Behind a humanoid's front pelvis cover sits a depth camera that watches the floor. It needs a mount, which also takes the cover's one screw.

Datum: underside of the pelvis deck, on the waist axis; y back, z up.
- Deck: two M4 threads at x = ±21, y = -50.
- Camera, 90 × 25 × 25 mm and 72 g: its back at y = -64, two M3 threads at x = ±22.5, z = -57. The lead comes from behind and plugs in at the camera's lower edge, z = -69.5.
- Cover: an M3 screw from the front at x = 0, z = -101, its boss seated at y = -64.
- A drive of 42 mm radius hangs from the deck on the waist axis.

The picture must not shake as the robot walks, at a few steps a second. Indoors. One per robot, 30 a year.

Everything lies on two planes at right angles, the deck and y = -64, so one bent strip does it. I cut it from 3 mm 5052-H32 sheet, which bends round a 3 mm inside radius without cracking, then tumble and anodise it.

The strip is 58 mm wide, enough for the camera's holes 45 mm apart. The top flange is 20 mm long and ends at y = -44, 2 mm short of the drive. The upright reaches down to z = -108, past the cover's screw. That screw gets an M3 thread straight in the sheet, as it only holds a light cover.

With the camera 57 mm below the bend I reckon a stiffness of about 85 N/mm, so its 72 g alone would swing at roughly 170 Hz. But the cover hangs on the same upright, 101 mm down, where the stiffness is only about 19 N/mm. With some 100 g for the cover and 50 g for the upright itself, the whole swings at about 60 Hz, still far above the step rate. No rib is needed. A 14 mm hole at z = -79 lets the lead through just below the camera.

The model, in CadQuery:

```python
"""Camera bracket. Hangs under the deck, whose underside is z = 0"""

import cadquery as cq

WAIST_YAW_Z = 1007
CLEARANCE = {3: 3.4, 4: 4.5}
CABLE_HOLE = 14
PLATE = 7  # thickness of the link that carries the drive
PELVIS_CAMERA_Z, SHIELD_SCREW_Z, BRACKET_Y, BRACKET_HALF, BRACKET_SCREW = 942, 898, -64, 29, (21, -50)
SHEET, BEND_RADIUS = 3, 3


def mirrored(x, y):
    return [(x, y), (-x, y)]


top = WAIST_YAW_Z - PLATE - 1
foot, inner = SHIELD_SCREW_Z - 7 - top, BRACKET_Y + SHEET
bend = BEND_RADIUS + SHEET

part = (
    cq.Workplane("YZ")
    .moveTo(-44, 0)
    .lineTo(BRACKET_Y + bend, 0)
    .tangentArcPoint((BRACKET_Y, -bend), relative=False)
    .lineTo(BRACKET_Y, foot)
    .lineTo(inner, foot)
    .lineTo(inner, -bend)
    .tangentArcPoint((BRACKET_Y + bend, -SHEET), relative=False)
    .lineTo(-44, -SHEET)
    .close()
    .extrude(BRACKET_HALF, both=True)
)
part = part.copyWorkplane(cq.Workplane("XY")).pushPoints(mirrored(*BRACKET_SCREW)).hole(CLEARANCE[4], SHEET)

front = cq.Workplane("XZ", origin=(0, BRACKET_Y, 0))
part = (
    part.copyWorkplane(front)
    .pushPoints(mirrored(22.5, PELVIS_CAMERA_Z - top))
    .hole(CLEARANCE[3], SHEET)  # the camera's two M3 holes, 45 apart
)
part = part.copyWorkplane(front).pushPoints([(0, PELVIS_CAMERA_Z - top - 22)]).hole(CABLE_HOLE, SHEET)
part = part.copyWorkplane(front).pushPoints([(0, SHIELD_SCREW_Z - top)]).hole(3, SHEET)

result = part
```
